At each corner of a wall printer's trolley, a block must carry two wheels that lie flat and run in the slot of a floor rail. The frame above is 40 mm slotted profile; measured from its outer corner, one bar's slot runs 20 mm inside the side, the other's 20 mm inside the end, and the bars meet 40 mm from the side. The wheels are 38 mm in diameter, with axles 10 mm inside the end and the rail slot's centre 60 mm below the frame; each turns on an eccentric sleeve with a 13 mm hexagon foot, held by an M5 screw from below, and its middle is 26 mm from the sleeve's seat. A corner takes up to 300 N of weight and as much outward thrust; the block may not project beyond the frame, and 800 are needed a year.

The height follows from the neighbours: 60 - 26 = 34 mm. I mill the block from 6061 aluminium, 70 x 30 mm, which keeps it flush with the frame's corner.

Two M6 screws, 30 mm apart, go up through it. One enters the side bar and the other the end bar, so the block also ties the corner together. Their heads are sunk 9 mm. Left on the surface, they would stand in the way of the spanner that turns the sleeves.

The M5 axle threads are 46 mm apart, which leaves 8 mm between the wheels, and are 12 mm deep. The thrust acts 60 mm below the frame and gives 300 x 60 = 18 N m. Levering about the outer edge, 20 mm from the screws, that pulls them with at most 900 N together, which two M6 screws hold easily.

The part in build123d (millimetres):

```python
"""Wheel block, the way up it is fitted. The origin is the middle of its lower face: 34 below the frame, 35 inside its side and 15 inside its end."""

import math
from collections import namedtuple
from build123d import *

X, Y, Z = Vector(1, 0, 0), Vector(0, 1, 0), Vector(0, 0, 1)  # along the end bar, out toward the frame's end, up
CUT = Mode.SUBTRACT
PITCH = {3: 0.5, 4: 0.7, 5: 0.8, 6: 1, 8: 1.25, 10: 1.5}  # ISO 261 coarse
CLEARANCE = {3: 3.4, 4: 4.5, 5: 5.5, 6: 6.6, 8: 9}  # ISO 273 medium
COUNTERBORE = {3: 6.5, 4: 8, 5: 10, 6: 11}  # DIN 974
DRILL_POINT = 118
RUN_OUT = 3  # pitches of core hole under a blind thread
REAM_RUN_OUT = 1.5
Drilling = namedtuple("Drilling", "at way d depth screw pitch blind sunk countersink reamed", defaults=(0, 0, False, 0, 0, False))


def on(points, z):
    return [Vector(x, y, z) for x, y in points]


def grid(xs, ys):
    return [(x, y) for x in xs for y in ys]


def pair(spacing, middle=0):
    return middle - spacing / 2, middle + spacing / 2


def clear(m, points, way, depth, sunk=0):
    """Through holes for screws of size m that go in along way."""
    return [Drilling(Vector(p), way, CLEARANCE[m], depth, m, sunk=sunk) for p in points]


def tapped(m, points, way, depth, blind=False, pitch=None, countersink=0):
    return [Drilling(Vector(p), way, m, depth, m, pitch or PITCH[m], blind, countersink=countersink) for p in points]


BAR = 40  # V-slot profile: it takes slot-8 nuts, and the 45 degree mouths that the wheels run in are extruded with it
SLOT_MOUTH = 12
CORNER = 4
BEARING_W = 7
BEARING_RIB = 2
BEARING_PAIR = 2 * BEARING_W + BEARING_RIB
WHEEL_D = 38
WHEEL_LAND = 4
WHEEL_OUT = WHEEL_D / 2 - (SLOT_MOUTH - WHEEL_LAND) / 2  # axle to profile face: the 45 degree flanks lie in the slot's mouth
WHEEL_STAND = 18
WHEEL_MID = WHEEL_STAND + BEARING_PAIR / 2
GAUGE = 560
RAIL_Z = 110
TROLLEY_W, TROLLEY_L, DECK = 440, 650, 210
SIDE_X = (TROLLEY_W - BAR) / 2
END_Y = (TROLLEY_L - BAR) / 2
BLOCK_Z = RAIL_Z + WHEEL_MID
BLOCK = (70, 30, DECK - BAR - BLOCK_Z)
BLOCK_X, BLOCK_Y = (TROLLEY_W - BLOCK[0]) / 2, (TROLLEY_L - BLOCK[1]) / 2
BLOCK_SCREWS = clear(6, on(grid(pair(2 * (SIDE_X - BLOCK_X)), [END_Y - BLOCK_Y]), 0), Z, BLOCK[2], sunk=9)
BLOCK_AXLES = tapped(5, on(grid(pair(46), [(GAUGE + BAR) / 2 + WHEEL_OUT - BLOCK_Y]), 0), Z, 12, blind=True)


def frame(origin, up=Z, x=None):
    """A place whose z points along up."""
    return Location(Plane(Vector(origin), x if x is not None else Y if abs(up.X) > 0.9 else X, up))


def drill(holes):
    """Cuts a table of holes; a blind thread or reamed hole has its run-out and drill point."""
    tools = []
    for h in holes:
        steps = [(COUNTERBORE[h.screw], 0), (COUNTERBORE[h.screw], h.sunk)] if h.sunk else []
        steps += [(h.countersink, 0), (h.d, (h.countersink - h.d) / 2)] if h.countersink else [(h.d, h.sunk)]
        steps += [(h.d, h.depth)]
        tip = h.depth
        if h.blind and (h.pitch or h.reamed):
            core, deep = (h.d, h.depth + REAM_RUN_OUT) if h.reamed else (h.d - h.pitch, h.depth + RUN_OUT * h.pitch)
            steps += [(core, h.depth), (core, deep)]
            tip = deep + core / 2 / math.tan(math.radians(DRILL_POINT / 2))
        section = Face(Wire.make_polygon([(d / 2, 0, z) for d, z in [(0, 0), *steps, (0, tip)]]))
        tools.append(frame(h.at, h.way) * Solid.revolve(section, 360, Axis.Z))
    add(tools, mode=CUT)


with BuildPart() as wheel_block:
    with BuildSketch():
        RectangleRounded(*BLOCK[:2], CORNER / 2)
    extrude(amount=BLOCK[2])
    drill(BLOCK_SCREWS + BLOCK_AXLES)

result = wheel_block.part
```
